This housing guides a rising tow pin under a tractor's 6 mm steel deck. 300 a year.

Datum: pin axis, deck underside (z = 0), y rearward.

- The 25 mm pin runs in a pressed-in bush, 28 × 12 mm, at z = -46 to -34. A jerk of 2 kN on the raised pin, at z = 37, loads the bush sideways with 1.3 kN, for the collar guides the pin at about z = 7.
- The pin's 44 mm head and a 47.8 mm collar sink to z = -25, with the collar's spring seated at z = -34.
- A deck flange with a 51.9 mm skirt reaches down to z = -5 and must be centred. Its four M6 screws, on a 70 mm circle at 45°, also hold your part to the deck.
- A plate on the pin's foot stops against the underside at z = -46. A pressed-in 8 mm dowel at x = 29, y = 8 keeps it from turning.
- The motor frame bolts to a face at y = -51 with two M6 at x = ±12, z = -13. Its crank sweeps up to z = -30, between that face and y = -27.3.

Water and grit fall in from above.

Nearly every feature is a bore on or beside one axis, so I mill the housing from 6061 bar and anodise it. It is 84 × 89 mm and 46 mm high.

From the top, one set-up cuts a 52 mm seat for the flange's skirt, a 48 mm well down to z = -34 and the 28 mm bush bore. Flange and bush then share an axis, which the pin needs because it is guided at both. At least 14 mm of metal remains between the well and the outer faces, except beside the crank, where the lowest 8 mm keep a wall of 2.5 mm. The M6 threads for the flange are 15 deep.

The lower front edge is cut back to y = -26.5 and up to z = -26, which gives the crank 4 mm above. What is left of the front face holds the motor frame's two threads. The dowel hole is 22 mm deep and 0.02 mm under size for a press fit.

An 8 mm hole from the rear face opens at the well's floor, so water and grit can leave.

CAD program (CadQuery, mm):

```python
"""Pin block.

x and y start at the pin's axis. z counts up from the floor under the tractor, so the deck's underside, the brief's z = 0, is at 284 here.
"""

import math
import cadquery as cq

HEIGHT = 290
WALL = 6
FLANGE_PCD = 70
WELL_D = 48
SKIRT_D = 52
SKIRT_Z = 279
DRAIN_D = 8
PIN_BLOCK_Z, PIN_BLOCK_X, PIN_BLOCK_Y, PIN_STEP = (238, HEIGHT - WALL), 42, (-51, 38), (-26.5, 258)
PIN_BUSH = (28, 12)  # outside diameter, length
PIN_FRAME_SCREWS = [(-12, 271), (12, 271)]
DOWEL_AT = (29, 8)
PITCH = {3: 0.5, 4: 0.7, 5: 0.8, 6: 1, 8: 1.25, 10: 1.5}  # ISO metric coarse
TAP_DRILL = {3: 2.5, 4: 3.3, 5: 4.2, 6: 5, 8: 6.8}
DOWEL_FIT = 0.02  # holes for m6 dowels are reamed so much under size


def circle_of(pcd, count=4, start=45):
    return [polar(pcd / 2, start + 360 * k / count) for k in range(count)]


def polar(radius, angle):
    return radius * math.cos(math.radians(angle)), radius * math.sin(math.radians(angle))


def tap_blind(plane, points, d, depth):
    """A thread of that depth; its tap drill goes three pitches further and ends in a point."""
    core, floor = TAP_DRILL[d], depth + 3 * PITCH[d]
    hole = (
        cq.Workplane("XZ")
        .polyline([
            (0, 0),
            (d / 2, 0),
            (d / 2, -depth),
            (core / 2, -depth),
            (core / 2, -floor),
            (0, -floor - 0.3 * core),
        ])
        .close()
        .revolve(360, (0, 0), (0, 1))
        .val()
    )
    return plane.pushPoints(points).eachpoint(lambda loc: hole.moved(loc), True)


def block(x, y, z):
    """A box between two values of each coordinate."""
    return cq.Workplane("XY", origin=(x[0], y[0], z[0])).box(
        x[1] - x[0], y[1] - y[0], z[1] - z[0], centered=False
    )


WELL_Z = PIN_BLOCK_Z[0] + PIN_BUSH[1]
BLOCK_THREAD = 15
DOWEL_DEPTH = 22
DRAIN_Z, DRAIN_L = WELL_Z + 2, 19

top = cq.Workplane("XY", origin=(0, 0, PIN_BLOCK_Z[1]))
front = cq.Workplane("XZ", origin=(0, PIN_BLOCK_Y[0], 0))

housing = block((-PIN_BLOCK_X, PIN_BLOCK_X), PIN_BLOCK_Y, PIN_BLOCK_Z)
housing = housing.cut(
    block((-PIN_BLOCK_X, PIN_BLOCK_X), (PIN_BLOCK_Y[0], PIN_STEP[0]), (PIN_BLOCK_Z[0], PIN_STEP[1]))
)  # room for the crank
housing = (
    housing
    .faces(">Z").workplane(origin=(0, 0, 0))
    .cboreHole(PIN_BUSH[0], WELL_D, PIN_BLOCK_Z[1] - WELL_Z)  # head and collar sink in here
    .faces(">Z").workplane(origin=(0, 0, 0))
    .circle(SKIRT_D / 2)
    .cutBlind(-(PIN_BLOCK_Z[1] - SKIRT_Z + 0.5))
)
housing = housing.edges("%CIRCLE").edges(cq.selectors.RadiusNthSelector(0)).edges(">Z").chamfer(0.5)

housing = housing.cut(tap_blind(top, circle_of(FLANGE_PCD), 6, BLOCK_THREAD))
housing = housing.cut(tap_blind(front, PIN_FRAME_SCREWS, 6, BLOCK_THREAD - 1))
housing = housing.cut(
    cq.Workplane("XY", origin=(*DOWEL_AT, PIN_BLOCK_Z[0]))
    .circle((8 - DOWEL_FIT) / 2)
    .extrude(DOWEL_DEPTH)
)
housing = housing.cut(
    cq.Workplane("XZ", origin=(0, PIN_BLOCK_Y[1], DRAIN_Z))
    .circle(DRAIN_D / 2)
    .extrude(DRAIN_L)
)  # grit and water leave the well's floor

result = housing
```
